This link joins a finger's root post, on the back of a measuring glove, to the first hinge on the finger, and slides from −5 to +21 mm as the knuckle bends. With x forward from the post, y across and z up from the hinge axis, it runs on a 2 mm guide rod at y 4.7, z 17.4, through two pressed-in bushes of 3.5 mm outside and 3 mm length, and is kept from rolling by a second 2 mm rod at y −4.7, z 17.9; the hinge lies at x 28, where the next link's leaves are 23.4 mm wide outside, a 3.97 mm sensor shaft crosses at x 25.3, z 12.5, the finger's back is at z 8.2, and the post's holder reaches x 3.3 at z 12. The fingertip, 103.5 mm ahead of the post, takes 5 N sideways, hands sweat, and 900 are made a year.

One piece has to hold rods, hinge and sensor shaft true to each other, so it is sintered in PA12 and its bores are reamed afterwards.

The side load sets the guide. The bushes span 10 mm, 7 mm between centres, so 5 N at the tip puts 5 × 94.8 / 7 = 68 N on the front one. Their rings have only 0.6 mm of wall, so they are joined in a solid block with a common back, and the front ring goes on 1.5 mm past its bush. The second rod runs in a 2.1 mm eye, 3 mm long, loose enough not to bind against the first.

The rear underside lies at z 13, so it clears the post's holder when the link slides in. Ahead of that the girders run down into a saddle over the finger. Its clips stand 0.25 mm outside the next link's leaves. The shaft's boss is 3.95 mm long.

CAD program (FreeCAD, mm):

```python
"""Root frame."""

import math

import FreeCAD as App
import Part
from FreeCAD import Vector

SEAM = 2.7  # from a bend axis to where two saddles meet
GAP = 0.2  # between pieces that pass each other
FINGER = 8.2  # from a bend axis up to the back of the gloved finger
HALVES = (10.5, 10.5, 9.7)
LEAF, LEAF_GAP, CLIP = 1.2, 0.25, 1.25  # a hinge is half-lapped: inner leaf, gap and outer clip
CLIP_R = 2.45  # their round ends
SPINE_HALF, SPINE_LOW, DECK, SHELF = 9, 7, 10.2, 11.6  # the saddle's side edge, its top, the cover's seat
RAIL_IN, RAIL_OUT, RAIL_TOP = 5.7, 6.6, 15.2  # the walls that carry the cover
CATCH_LOW = 12.4
CATCH_HIGH = 14
COVER_HALF = 7.7
ROOT_L = 28
ROOT_DECK, ROOT_SADDLE, ROOT_CATCH_L = 15.5, 19.5, 3.6  # where its deck and saddle begin, and its cover's snaps
GIRDER_IN, GIRDER_LOW, GIRDER_TOP = 4, 13, 15.8
CRANK_AT, LUG_AT = (-2.7, 12.5), (5.5, 20)  # the crank's shaft in the link behind a joint; the coupler's pin in the link ahead
CRANK_L = 12.5
COUPLER_L = 21
CRANK_W = 3
BAR_T = 1.2
CRANK_R = 2.4
SIDES, LANES_MID = (-1, 1, -1), 0.45  # the crank's side at each joint; lanes count from a plane just off the link's middle toward that side
COUPLER_LANE = GAP / 2
CRANK_LANE = COUPLER_LANE + BAR_T + GAP  # the lug stands in it too
BOSS_R = 3
BOSS_L = 3.95
END_PLAY = 0.1
STOP_LOW = 12
JOURNAL = 4
COLLAR_T = 0.4
RUN = 0.03
PIN_BORE = 2.4
WAFER_HEAD_D = 3.2
WAFER_HEAD_T = 0.4
AIR_GAP, CHIP_T = 0.5, 0.9  # from the cup's rim to the chip, and the chip's height
SENSOR_FRONT = 3.4
SENSOR_REAR = 6.2
SENSOR_W = 5.8
SENSOR_T = 0.8
BUS_W = 1.4
TROUGH_WALL = 0.8
BUS_LANE = 4.3
TROUGH_X = (-9, 1.9)
SLIDE_BUS_Y = 1.3
SLIDE_TROUGH_X = (12, 26)
SLIDE_TROUGH_Z = (15.5, 21.1)
SLIDE = (-5, 21)
FORK_EYE = 2.2
ROD_Y = 4.7
ROD_Z = 17.4
STOP_ROD_Z = 17.9  # the headed rod lies higher, to pass over the flex on the knuckle's trough
GUIDE_L, BUSH_D, BUSH_L, BUSH_WALL = 10, 3.5, 3, 0.6  # one rod guides, in two plain bushes of self-lubricating acetal with a friction of 0.1 to 0.15; the slide would lock at 0.4
GUIDE_NOSE, GUIDE_BACK = 1.5, 3  # the bushes take a side load on the finger, so their rings are joined in a block: how far it goes on past the front bush, and its inner face beside the hub
EYE_D, EYE_L, EYE_WALL = 2.1, 3, 0.8  # the other only keeps the root from rolling and ends the slide, in a short, wide eye
FINGER_TRAVEL = (90, 105, 85)


def outline(*corners):
    """A face through corners (x, y) or (x, y, radius)."""
    points = [Vector(c[0], c[1], 0) for c in corners]
    turns = []
    for i, c in enumerate(corners):
        p = points[i]
        if len(c) == 2:
            turns.append((p,))
            continue
        u = (points[i - 1] - p).normalize()
        v = (points[(i + 1) % len(points)] - p).normalize()
        angle = u.getAngle(v) / 2
        reach = c[2] / math.tan(angle)
        middle = p + (u + v).normalize() * (c[2] / math.sin(angle) - c[2])
        turns.append((p + u * reach, middle, p + v * reach))
    edges = []
    for i, turn in enumerate(turns):
        last = turns[i - 1][-1]
        if last.distanceToPoint(turn[0]) > 1e-6:
            edges.append(Part.LineSegment(last, turn[0]).toShape())
        if len(turn) == 3:
            edges.append(Part.Arc(*turn).toShape())
    return Part.Face(Part.Wire(edges))


def disc(x, y, radius):
    return Part.Face(Part.Wire(Part.makeCircle(radius, Vector(x, y, 0))))


def across(face, y0, y1):
    """Extrudes a side view from y0 to y1."""
    place = App.Placement(Vector(0, y0, 0), App.Rotation(Vector(1, 0, 0), 90))
    return face.transformed(place.toMatrix()).extrude(Vector(0, y1 - y0, 0))


def upright(face, z0, z1):
    """Extrudes a plan from z0 to z1."""
    return face.translated(Vector(0, 0, z0)).extrude(Vector(0, 0, z1 - z0))


def along(face, x0, x1):
    """Extrudes an end view (y, z) from x0 to x1."""
    place = App.Placement(Vector(x0, 0, 0), App.Rotation(Vector(1, 1, 1), 120))
    return face.transformed(place.toMatrix()).extrude(Vector(x1 - x0, 0, 0))


def block(x0, x1, y0, y1, z0, z1):
    return Part.makeBox(x1 - x0, abs(y1 - y0), z1 - z0, Vector(x0, min(y0, y1), z0))


def polar(radius, angle, centre=(0, 0)):
    return centre[0] + radius * math.cos(math.radians(angle)), centre[1] + radius * math.sin(math.radians(angle))


def linkage(bend):
    """At that bend: the crank's angle, in the side view of the link behind the joint."""
    lug = polar(math.hypot(*LUG_AT), math.degrees(math.atan2(LUG_AT[1], LUG_AT[0])) - bend)
    span = math.dist(lug, CRANK_AT)
    return math.degrees(math.atan2(lug[1] - CRANK_AT[1], lug[0] - CRANK_AT[0]) + math.acos((CRANK_L**2 + span**2 - COUPLER_L**2) / (2 * CRANK_L * span)))


def lane(side, distance):
    """Y of a lane of the linkage whose crank lies on that side."""
    return LANES_MID + side * distance


def in_lanes(face, side, start, end):
    return across(face, lane(side, start), lane(side, end))


BOSS_LANES = CRANK_LANE - END_PLAY, CRANK_LANE - END_PLAY - BOSS_L
MAGNET_LANE = BOSS_LANES[1] - END_PLAY - COLLAR_T
SENSOR_LANE = MAGNET_LANE - AIR_GAP - CHIP_T - SENSOR_T  # the back of the encoder board
GUIDE_FROM = FORK_EYE - SLIDE[0]
GUIDE_END, ROOT_CATCH = GUIDE_FROM + GUIDE_L, GUIDE_FROM + GUIDE_L / 2
BUSHES = GUIDE_FROM, GUIDE_END - BUSH_L
BLOCK_END, RING_R = GUIDE_END + GUIDE_NOSE, BUSH_D / 2 + BUSH_WALL
RINGS = (BUSHES[0], BUSHES[0] + BUSH_L), (BUSHES[1], BLOCK_END)  # the cover's barb goes down between them
TROUGH_LANES = BUS_LANE - BUS_W / 2 - GAP, RAIL_IN - LANES_MID, RAIL_OUT - LANES_MID  # its open side, and both faces of its wall


def clip_faces(half):
    """Inside and outside of a clip, from the finger's middle."""
    return half + LEAF + LEAF_GAP, half + LEAF + LEAF_GAP + CLIP


def make_saddle(start, length, half):
    """The saddle with its clips in front."""
    inner, outer = clip_faces(half)
    front, back = length + CLIP_R, length - CLIP_R
    arch = along(outline((-outer, -4), (outer, -4), (outer, DECK, DECK - 0.6), (-outer, DECK, DECK - 0.6)), start, front)
    arch = arch.cut(along(outline((-half, -5), (half, -5), (half, FINGER, FINGER - 0.1), (-half, FINGER, FINGER - 0.1)), start - 1, front + 1))
    saddle = arch.fuse(block(start, front, -COVER_HALF + 0.3, COVER_HALF - 0.3, FINGER, DECK)).removeSplitter()
    saddle = saddle.cut(block(back, front, -inner, inner, -4, CLIP_R + LEAF_GAP))
    side_view = outline((start, DECK), (start, SPINE_LOW), (back, SPINE_LOW, 2), (back, -CLIP_R, CLIP_R), (front, -CLIP_R, CLIP_R), (front, DECK))
    saddle = saddle.common(across(side_view, -2 * outer, 2 * outer))
    for side in (1, -1):
        edge = outline((start - 1, side * 2 * outer), (start - 1, side * SPINE_HALF), (back, side * SPINE_HALF, 2), (back, side * 2 * outer))
        saddle = saddle.cut(upright(edge, CLIP_R, DECK))
        saddle = saddle.cut(across(disc(length, 0, WAFER_HEAD_D / 2 + GAP / 2), side * (outer - WAFER_HEAD_T - END_PLAY / 2), side * (outer + 1)))
    return saddle.cut(across(disc(length, 0, PIN_BORE / 2), -outer, outer)).removeSplitter()


def cut_catches(frame, catch, length):
    for side in (1, -1):
        frame = frame.cut(block(catch - length / 2 - GAP, catch + length / 2 + GAP, side * RAIL_IN, side * (RAIL_OUT + 0.1), CATCH_LOW - GAP, CATCH_HIGH + GAP / 2))
    return frame


def add_rails(frame, start, end):
    """Low walls along both sides of the deck, ahead of the girders; the cover's barbs catch in the girders."""
    for side in (1, -1):
        frame = frame.fuse(block(start, end, side * RAIL_IN, side * RAIL_OUT, DECK - 1, RAIL_TOP))
    return frame.removeSplitter()


def add_shelves(frame, start, end):
    for side in (1, -1):
        frame = frame.fuse(block(start, end, side * RAIL_IN, side * (COVER_HALF - 0.3), DECK - 1, SHELF))
    return frame.removeSplitter()


def rail_end(length):
    return length + CRANK_AT[0] - CRANK_R - LEAF_GAP


def add_boss(frame, length, side, travel):
    """The crank's bearing, with the stop of the straight finger, the face on which the crank lands when it is bent, and the seat of the encoder board."""
    x, z = shaft = length + CRANK_AT[0], CRANK_AT[1]
    last, front, outside = linkage(travel), length + CLIP_R, CRANK_LANE + BAR_T
    bearing = outline((x - BOSS_R, DECK - 1), (x + BOSS_R, DECK - 1), (x + BOSS_R, z + BOSS_R, BOSS_R), (x - BOSS_R, z + BOSS_R, BOSS_R))
    frame = frame.fuse(in_lanes(bearing, side, *BOSS_LANES)).removeSplitter()
    stop = outline((x, DECK - 1), (front, DECK - 1), (front, STOP_LOW), (length + SEAM, STOP_LOW), (length + SEAM, RAIL_TOP), (x, RAIL_TOP))
    frame = frame.fuse(in_lanes(stop, side, COUPLER_LANE, BOSS_LANES[0])).removeSplitter()
    landing = outline((x, DECK - 1), (front, DECK - 1), (front, RAIL_TOP), (x, RAIL_TOP))
    frame = frame.fuse(in_lanes(landing, side, BOSS_LANES[0], outside)).removeSplitter()
    flank = polar(CRANK_W / 2, last - 90, shaft)
    frame = frame.cut(in_lanes(outline(shaft, flank, polar(10, last, flank), (x + 10, z + 10), (x, z + 10)), side, BOSS_LANES[0], outside + LEAF_GAP))
    for start, end in zip(BOSS_LANES, (TROUGH_LANES[0], -SPINE_HALF)):  # room for the crank's hub, and a straight way for the shaft
        frame = frame.cut(in_lanes(disc(x, z, CRANK_R + LEAF_GAP), side, start, end))
    frame = frame.cut(in_lanes(disc(x, z, JOURNAL / 2), side, *BOSS_LANES))
    return frame.cut(block(x - SENSOR_REAR - 0.1, x + SENSOR_FRONT + 0.1, lane(side, SENSOR_LANE), lane(side, SENSOR_LANE + SENSOR_T + 0.1), z - SENSOR_W / 2, z))


def add_trough(frame, length, side):
    """A wall and a lid beside the crank. The flex is fast to the lid's front edge, turns down in a loop and runs out along the deck; the loop rolls forward as the finger bends."""
    (start, end), (inner, wall, outer) = (length + x for x in TROUGH_X), TROUGH_LANES
    frame = frame.fuse(block(start, end, lane(side, wall), lane(side, outer), DECK - 1, RAIL_TOP)).removeSplitter()
    frame = frame.fuse(block(start, end, lane(side, inner), lane(side, outer), RAIL_TOP, RAIL_TOP + TROUGH_WALL)).removeSplitter()
    return frame.cut(in_lanes(disc(length + CRANK_AT[0], CRANK_AT[1], JOURNAL / 2), side, inner, SPINE_HALF))  # for the anvil under the crank


def girder(end):
    """Side view of a root's girder."""
    return outline((GUIDE_FROM, GIRDER_LOW), (ROOT_DECK, FINGER), (end, FINGER), (end, GIRDER_TOP), (GUIDE_FROM, GIRDER_TOP))


def ring_section(low):
    """End view of the outer half of a bush's ring, with the flank that carries its outer wall down to `low`."""
    return outline((ROD_Y, low), (ROD_Y + RING_R, low), (ROD_Y + RING_R, ROD_Z + RING_R, RING_R), (ROD_Y, ROD_Z + RING_R))


half = HALVES[0]
travel = FINGER_TRAVEL[0]

(start, end), (floor, roof) = SLIDE_TROUGH_X, SLIDE_TROUGH_Z
edge, web = SLIDE_BUS_Y - BUS_W / 2, SLIDE_BUS_Y + BUS_W / 2 + END_PLAY

frame = make_saddle(ROOT_SADDLE, ROOT_L, half)
frame = frame.fuse(block(ROOT_DECK, ROOT_SADDLE, 0.3 - COVER_HALF, COVER_HALF - 0.3, FINGER, DECK)).removeSplitter()
frame = add_shelves(frame, ROOT_DECK, rail_end(ROOT_L))
frame = add_rails(frame, GUIDE_END, rail_end(ROOT_L))
frame = frame.fuse(across(girder(GUIDE_END), -RAIL_OUT, -GIRDER_IN)).removeSplitter()
frame = frame.fuse(across(girder(BLOCK_END), GUIDE_BACK, RAIL_OUT)).removeSplitter()
under = across(girder(BLOCK_END), edge, GUIDE_BACK).common(block(start, end, edge - 1, GUIDE_BACK + 1, 0, floor))
frame = frame.fuse(under).removeSplitter()  # solid under the trough
frame = add_trough(frame, ROOT_L, SIDES[0])
frame = add_boss(frame, ROOT_L, SIDES[0], travel)
frame = frame.fuse(block(start, end, edge, web + TROUGH_WALL, floor - TROUGH_WALL, roof + TROUGH_WALL)).removeSplitter()
frame = frame.cut(block(start, end, edge, web, floor, roof))
back = outline((GUIDE_BACK, GIRDER_LOW), (ROD_Y, GIRDER_LOW), (ROD_Y, ROD_Z + RING_R), (web, ROD_Z + RING_R), (web, ROD_Z), (GUIDE_BACK, ROD_Z - RING_R))
frame = frame.fuse(along(back, GUIDE_FROM, BLOCK_END)).removeSplitter()  # the back of both rings
for ends in RINGS:
    frame = frame.fuse(along(ring_section(GIRDER_LOW), *ends)).removeSplitter()
frame = frame.cut(along(disc(ROD_Y, ROD_Z, (BUSH_D - RUN) / 2), GUIDE_FROM, BLOCK_END))
eye = along(disc(-ROD_Y, STOP_ROD_Z, EYE_D / 2 + EYE_WALL), GUIDE_FROM, GUIDE_FROM + EYE_L)
foot = outline((-GIRDER_IN + 1, STOP_ROD_Z), (-GIRDER_IN, GIRDER_TOP - 1), (-RAIL_OUT, GIRDER_TOP - 1), (-RAIL_OUT, STOP_ROD_Z))
eye = eye.fuse(along(foot, GUIDE_FROM, GUIDE_FROM + EYE_L)).removeSplitter()
frame = frame.fuse(eye).removeSplitter()
frame = frame.cut(along(disc(-ROD_Y, STOP_ROD_Z, EYE_D / 2), GUIDE_FROM, GUIDE_FROM + EYE_L))
frame = cut_catches(frame, ROOT_CATCH, ROOT_CATCH_L)

result = frame.removeSplitter()
Part.show(result)
```
